One cap is needed to close an underwater robot's electronics housing at 50 m and carry all its connectors. From the housing's end face inward, the aluminium flange is 214 mm across with a 152 mm bore; eight M6 threads lie on a 194 mm circle, the first at 22.5°.

It takes twelve connectors with 7/16-20 UNF threads and 21 mm sleeves, and three with 1/2-20 UNF and 24 mm sleeves, all with 18 mm studs; fingers must reach every sleeve. The electronics tray hangs on it by two M4 screws, 63.5 mm either side of the axis and 9 above, on a face 24 mm inside the housing. A 3 mm leak-sensing cable must lie along the bore's wall there, and M4 earth screws are needed inside, and outside at 225° on the 194 circle.

I turn it from 6061, like the flange, then drill and tap it. The plate is 14 mm thick. Over the 152 mm bore, 0.5 MPa bends a solid plate at about 18 MPa; even three times that round the holes is safe.

A 24 mm spigot carries two 3.53 mm O-rings and brings the tray's threads to their face. Its end is necked to 147 mm, with a groove for the leak cable. A 110 mm recess lightens the middle.

Ten connectors lie on a 65 mm radius and five on 31 mm, which leaves about 14 mm between sleeves. The outer ones go through the thick rim. The largest threads there leave 1.8 mm of metal under an O-ring groove, so their position must be held closely.

Water pushes the cap home, so the eight sunk M6 screws only draw it in. Two more M6 threads let the same screws push it off its O-rings. Both earth screws have bare spot faces.

The part in FreeCAD (millimetres):

```python
"""Front cap: z = 0 is the housing's end face, z points outward, away from the housing, and y up."""

import math
import FreeCAD as App
import Part
from FreeCAD import Vector

CLEAR = {2.5: 2.9, 3: 3.4, 4: 4.5, 5: 5.5, 6: 6.6, 8: 9, 10: 11}
PITCH = {2.5: 0.45, 3: 0.5, 4: 0.7, 5: 0.8, 6: 1, 8: 1.25, 10: 1.5, 12: 1.75}
LAND_D, LAND_DEPTH, EARTH_TAP = 10, 0.3, 7.5  # each earth lug lies on a toothed washer on a spot face that is left bare
FLANGE_D = 214
FLANGE_BORE = 152
FLANGE_PCD = 194
FLANGE_SCREWS = 8
CAP_T, CAP_SPIGOT, CAP_RECESS, CAP_PLAY = 14, 24, 110, 0.4  # the play allows for the welded flange
CAP_GROOVE_W = 4.8
CAP_GROOVE_DEPTH = 2.8
CAP_GROOVES = (-15.3, -8.3)
CAP_SINK_D, CAP_SINK = 11, 6.5
BOND_ANGLES = (225, 315)
LEAK_FLOOR = 143
LEAK_W = 3.2
CAP_NECK_D, CAP_NECK_L, CAP_LEAK_Z = 147, 6.5, -22.5  # the leak cable's seat
PORT_D, LARGE_PORT_D, PORT_PITCH = 11.11, 12.7, 1.27  # 7/16-20 and 1/2-20 UNF
PORTS = [(65, 18 + 36 * k) for k in range(10)] + [(31, 36 + 72 * k) for k in range(5)]  # radius, angle; 14 mm and more between the sleeves
PORT_CORE, LARGE_PORT_CORE, PORT_TAP = 9.9, 11.5, 20  # the outer ring is drilled on through the spigot
UMBILICAL_PORT = 10
SIDE_PORTS = ({"front": 4, "rear": 3, "surge": 11, "track": 5, "cells": 6, "sensor": 12}, {"front": 0, "rear": 1, "surge": 2, "track": 9, "cells": 8, "sensor": 7})
TRACK_PORTS = [side["track"] for side in SIDE_PORTS]
LARGE_PORTS = [UMBILICAL_PORT, *TRACK_PORTS]
TAB_HOLE = (63.5, 9)
CAP_TAP = 10


def ring_of(pcd, count, first=0):
    return [(pcd / 2 * math.cos(a), pcd / 2 * math.sin(a)) for a in (math.radians(first + 360 * k / count) for k in range(count))]


def chamfered(outside, inside):
    """The outside and the inside of a turned section, each (diameter, z[, chamfer]) from the low end up, with the chamfers drawn out."""
    corners = outside + inside[::-1]
    loop = [Vector(p[0] / 2, 0, p[1]) for p in corners]
    drawn = []
    for k, p in enumerate(corners):
        if len(p) > 2:
            for step in (-1, 1):
                leg = loop[(k + step) % len(loop)] - loop[k]
                drawn.append(loop[k] + leg * (p[2] / leg.Length))
        else:
            drawn.append(loop[k])
    return drawn


def turned(outside, inside):
    """Revolves such a section about z."""
    points = chamfered(outside, inside)
    section = Part.Face(Part.makePolygon(points + [points[0]]))
    return section.revolve(Vector(0, 0, 0), Vector(0, 0, 1), 360)


def groove(d0, d1, z, width):
    base = Vector(0, 0, z)
    return Part.makeCylinder(d1 / 2, width, base).cut(Part.makeCylinder(d0 / 2, width, base))


def bore(at, along, d, depth, point=False):
    """A hole from a point on a face; with point, it ends in the drill's cone."""
    tools = [Part.makeCylinder(d / 2, depth, at, along)]
    if point:
        tools.append(Part.makeCone(d / 2, 0, 0.3 * d, at + along * depth, along))
    return tools


def drilled_depth(m, depth, pitch=None):
    return depth + 2 * (pitch or PITCH[m])


def tapped(at, along, m, depth):
    """A blind thread, with the tap drill's hole beyond it."""
    return bore(at, along, m, depth) + bore(at, along, m - PITCH[m], drilled_depth(m, depth), point=True)


UP, DOWN = Vector(0, 0, 1), Vector(0, 0, -1)
SIDES = (-1, 1)


def earth_land(at, along, depth):
    """A bare spot face round an M4 thread."""
    return bore(at, along, LAND_D, LAND_DEPTH) + tapped(at, along, 4, depth)


FLANGE_HOLES = ring_of(FLANGE_PCD, FLANGE_SCREWS, 22.5)
FRONT_BOND = ring_of(FLANGE_PCD, 1, BOND_ANGLES[0])[0]
CAP_RIM, CAP_INSIDE = [(FLANGE_BORE - CAP_PLAY, 0), (FLANGE_D, 0, 0.5), (FLANGE_D, CAP_T, 1.5)], [(CAP_RECESS, -CAP_SPIGOT, 0.5), (CAP_RECESS, 0), (0, 0), (0, CAP_T)]
FRONT_CAP_SECTION = ([(CAP_NECK_D, -CAP_SPIGOT, 0.3), (CAP_NECK_D, CAP_NECK_L - CAP_SPIGOT), (FLANGE_BORE - CAP_PLAY, CAP_NECK_L - CAP_SPIGOT, 0.8), *CAP_RIM], CAP_INSIDE)
CAP_LEAK_GROOVE = (LEAK_FLOOR, FLANGE_BORE, CAP_LEAK_Z, LEAK_W)
JACKING_HOLES = ring_of(FLANGE_PCD, 2)  # two of a cap's own screws push it off its O-rings here
CAP_RING_GROOVES = [(FLANGE_BORE - 2 * CAP_GROOVE_DEPTH, FLANGE_BORE, z, CAP_GROOVE_W) for z in CAP_GROOVES]
PORT_PLACES = [(r * math.cos(math.radians(a)), r * math.sin(math.radians(a))) for r, a in PORTS]
OUTER_PORTS = [place for place, (r, _) in zip(PORT_PLACES, PORTS) if 2 * r > CAP_RECESS]
TAB_HOLES = [(s * TAB_HOLE[0], TAB_HOLE[1]) for s in SIDES]


def cap_blank(section, bond):
    blank = turned(*section)
    tools = earth_land(Vector(*bond, CAP_T), DOWN, EARTH_TAP)
    for cut in CAP_RING_GROOVES:
        tools.append(groove(*cut))
    for x, y in FLANGE_HOLES:
        tools += bore(Vector(x, y, 0), UP, CLEAR[6], CAP_T)
        tools += bore(Vector(x, y, CAP_T), DOWN, CAP_SINK_D, CAP_SINK)
    for x, y in JACKING_HOLES:
        tools += bore(Vector(x, y, 0), UP, 6, CAP_T)
    for tool in tools:
        blank = blank.cut(tool)
    return blank


cap = cap_blank(FRONT_CAP_SECTION, FRONT_BOND)
tools = earth_land(Vector(0, 0, 0), UP, EARTH_TAP)
tools.append(groove(*CAP_LEAK_GROOVE))
for port, (x, y) in enumerate(PORT_PLACES):
    tools += bore(Vector(x, y, CAP_T), DOWN, LARGE_PORT_D if port in LARGE_PORTS else PORT_D, PORT_TAP)
for port in TRACK_PORTS:
    tools += bore(Vector(*PORT_PLACES[port], CAP_T), DOWN, LARGE_PORT_CORE, drilled_depth(LARGE_PORT_D, PORT_TAP, PORT_PITCH), point=True)
for x, y in OUTER_PORTS:
    tools += bore(Vector(x, y, 0), DOWN, PORT_CORE, CAP_SPIGOT)
for x, y in TAB_HOLES:
    tools += tapped(Vector(x, y, -CAP_SPIGOT), UP, 4, CAP_TAP)
for tool in tools:
    cap = cap.cut(tool)

result = cap.removeSplitter()
Part.show(result)
```
